The charge regulator stands outside on the mower's right ledge and needs a shell. Separate plates will close the shell's top and bottom, so design only the upright part.

Heights are from the shell's lower edge. The regulator is 72 mm wide, 38 mm deep with its fins and 104 mm tall. It screws flat against a wall with two M5 screws, 60 and 140 mm up. Its cooling fins are on the opposite face. At 28 V and 60 A it may give off some 80 W, so the fins need open air. Three stiff 6 mm leads come up into its lower end. Two more, its output, leave the finned face 71 and 91 mm up.

The ledge is 84 mm wide, and a cage tube crosses 410 mm above it. Branches brush past on the outer side, and rain falls on it. Yearly quantity is 150.

The fins want air and the outer side wants protection, so I leave one side open. The shell is a U of 2 mm S235, laser-cut and bent twice. Its closed back faces outward to the branches, and its open side faces the machine.

At 100 × 60 mm outside it fits the 84 mm ledge. The regulator screws to the inside of the back through two 5.5 mm holes. It leaves 12 mm on each side, and its fins look straight out of the opening. The back also spreads some of the heat.

The shell is 218 mm tall. Below the regulator 48 mm stay free, enough for the 6 mm leads to turn upward without a tight bend. Above it there are 66 mm. All five leads pass through the open side, so the back has no holes but the two for the screws. A 16 mm lead hole near its top would serve nothing, and would let in rain and twigs from the outer side. The end plates are welded on and stiffen the open side.

The part in OpenSCAD (millimetres):

```openscad
// Regulator case.

$fn = 96;

T = 2;        // sheet thickness
BEND_R = 2;   // inside radius
CLEAR = 5.5;  // M5 clearance holes
CASE_L = 100;
CASE_W = 60;
CASE_H = 218;
eps = 0.01;

x = CASE_L / 2;
y = CASE_W / 2;

// A block from y0 to y1, with its two corners at y1 rounded.
module outline(half_l, y0, y1, r) {
    hull() {
        for (side = [-1, 1])
            translate([side * (half_l - r), y1 - r])
                circle(r);
        translate([-half_l, y0])
            square([2 * half_l, 1]);
    }
}

// The section of the bent sheet, open towards -y.
module folded() {
    difference() {
        outline(x, -y, y, BEND_R + T);
        outline(x - T, -y - eps, y - T, BEND_R);
    }
}

// A cylinder along y.
module barrel(d, y0, y1, at = [0, 0]) {
    translate([at[0], y0, at[1]])
        rotate([-90, 0, 0])
            cylinder(d = d, h = y1 - y0);
}

difference() {
    linear_extrude(CASE_H)
        folded();
    for (z = [60, 140])
        barrel(CLEAR, 0, y + eps, [0, z]);
}
```
